If power fails, the carriage of a ball screw axis may coast into the motor end. This part stops it there before metal meets metal.
- Moving mass: 35 kg of payload, plus carriage, screw and rotor, which act like an estimated 25 kg more. Speed 450 mm/s.
- It sits round the screw in a round pocket 3.5 mm deep, with a 27 mm lip, then a 27.7 mm groove 2 mm wide. Its floor has a 23.5 mm hole.
- The screw is 16 mm in diameter and may still be turning.
- The ball nut's flange strikes it, between screw heads 29.5 mm apart. At the end of the working stroke the flange is 30.5 mm from the pocket's floor, and it must touch 10 mm later.
- Other hard parts meet 8.3 mm after that touch.
- It must stay in its pocket without glue or screws.
- Dry air with dust and a little grease.
- Yearly need: 2,000.

The stop has to absorb 0.5 x 60 x 0.45² = 6.1 J within 8.3 mm, an average of at least 730 N. A polyurethane ring of 90 Shore A does this in little room. Its section is constant, so it is cut from extruded tube and needs no mould.

The length is 20.5 mm: 3.5 mm in the pocket and 17 mm free, which puts the touch 10 mm past the stroke. The outside is 28 mm. It is pushed past the 27 mm lip and swells again in the groove, where 0.3 mm of squeeze keeps it in place.

The bore is 20 mm, 2 mm clear of the screw all round, because rubber keeps its volume and swells when squeezed. At an estimated worst squeeze of 7.6 mm the 4 mm wall grows to about 4 x 17 / 9.4 = 7.2 mm. If it swells equally both ways, 0.4 mm is left to the turning screw, or less beside the screw heads. Both squeeze and swelling are to be tested.

The model, in build123d:

```python
"""Drive bumper."""

from build123d import *

OVERRUN = 10
HOME = 94
SLIDER_L = 94
FACE_X = SLIDER_L / 2
CLAMP_L = 10
BOSS_L = CLAMP_L
DRIVE_BUMPER_D = 28
DRIVE_SEAT = 3.5
BUMPER_WALL = 4
NUT_FLANGE = 10
DRIVE_BUMPER_L = HOME - OVERRUN - FACE_X - NUT_FLANGE - BOSS_L + DRIVE_SEAT
UP = (Align.CENTER, Align.CENTER, Align.MIN)
d = DRIVE_BUMPER_D
bore = DRIVE_BUMPER_D - 2 * BUMPER_WALL
length = DRIVE_BUMPER_L

with BuildPart() as ring:
    Cylinder(d / 2, length, align=UP)
    Hole(bore / 2)

result = ring.part
```
